A free-running track wheel on a toy robot needs something to turn on. Distances are from the outer face of the rod that carries it.

The rod is ABS, 10 mm thick, with a through hole of 8.1 mm that narrows to 8.0 mm in the middle. A 45° chamfer, 0.4 mm deep, opens it to 8.9 mm at both faces. Directly behind it lies a wall with a round recess, 9.4 mm across and 1.8 mm deep. The wheel's hub begins 0.15 mm outside the rod. Its cross socket is 7.85 mm across with slots of 2.25 mm, and a tight neck lies 2.5 to 3 mm deep.

The track pulls the wheel sideways with up to 9.3 N, 14 mm outside the rod, and turns it at 120 rpm. A child fits it by hand, without tools, and it mustn't work out in use. Two of the four in each robot only serve as trim, in a like socket whose tight neck begins 4.7 mm deep. That makes 80,000 a year.

The wheel has a cross socket and the rod a round hole, so the pin turns with the wheel and runs in the rod. A cross stub 6 mm long passes the tight neck in the wheel, and reaches 1.3 mm into the one in the trim socket. The journal is 7.8 mm across and 10.3 mm long, which leaves 0.15 mm at each face of the rod.

Behind the rod a lip holds it. The journal is bored 5.4 mm and slit 1.3 mm wide, and each half carries a crescent-shaped lip, 8.7 mm over both. To pass the 8.0 mm hole each half bends in by 0.35 mm, so the slit never closes. The lip has a 25° lead-in and stands 1.35 mm behind the rod, inside the recess.

Acetal slides on ABS and springs back. The journal bears between the hole's chamfers, over 9.2 mm. The pull's 9.3 x 14.4 = 134 N mm loads one slit half with 14.6 N, 5.75 mm from the slit's root: about 17 MPa. I estimate 43 N to snap the pin in and 88 N to pull it out, as the lip slides up the 45° chamfer, which is hard for a child; both need testing. A slide in the mould cores the split journal.

The part in CadQuery (millimetres):

```python
"""Pivot pin. A cross stub toward -x; toward +x a split journal whose lip snaps through a rod.
x = 0 is the face of the wheel's hub, 0.15 outside the rod's outer face, and +x runs into the rod.
The lip of each half is an arc of the journal's size, set outward: it fades at the slit, and all of it passes the hole as the half bends in."""

import math
import cadquery as cq

PITCH = 10                      # hole pitch, and the section of every rod
HALF = PITCH / 2
DRAFT = 0.6
LEAD = 0.4                      # lead-in chamfer
AXLE, RIB = 7.8, 2.2            # cross axle over its ribs, and one rib; acetal, it runs straight in the ABS holes at 0.05 m/s
PIN_CROSS, PIN_ROUND, PIN_LIP, PIN_BORE, PIN_LEAD = 6, 10.3, 8.7, 5.4, 25


def turned(points):
    """A closed profile in the XY plane, revolved about the x axis."""
    return cq.Workplane("XY").polyline(points).close().revolve(360, (0, 0, 0), (1, 0, 0))


def axle_ribs(start, end):
    """A length of cross axle along x, with a lead-in at both ends."""
    cross = (
        cq.Workplane("YZ", origin=(start, 0, 0))
        .rect(AXLE + 1, RIB)
        .extrude(end - start)
        .union(cq.Workplane("YZ", origin=(start, 0, 0)).rect(RIB, AXLE + 1).extrude(end - start))
    )
    return turned([(start, 0), (end, 0), (end, AXLE / 2 - LEAD), (end - LEAD, AXLE / 2), (start + LEAD, AXLE / 2), (start, AXLE / 2 - LEAD)]).intersect(cross)


r, land, tip = AXLE / 2, PIN_ROUND + 0.3, PIN_ROUND + 1.2
lip = turned([(PIN_ROUND, 0), (tip, 0), (tip, r - (tip - land) * math.tan(math.radians(PIN_LEAD))), (land, r), (PIN_ROUND, r)])

deep = PIN_ROUND - 0.3
bore = turned([(tip, 0), (tip, PIN_BORE / 2), (tip - deep, PIN_BORE / 2 - deep * math.tan(math.radians(DRAFT))), (tip - deep, 0)])
slit = cq.Workplane("XY").center(tip, 0).slot2D(15, 1.3).extrude(HALF, both=True)

part = cq.Workplane("YZ").circle(r).extrude(PIN_ROUND)
for way in (1, -1):
    part = part.union(lip.translate((0, way * (PIN_LIP - AXLE) / 2, 0)))
part = part.union(axle_ribs(-PIN_CROSS, 1)).cut(bore).cut(slit)

result = part
```
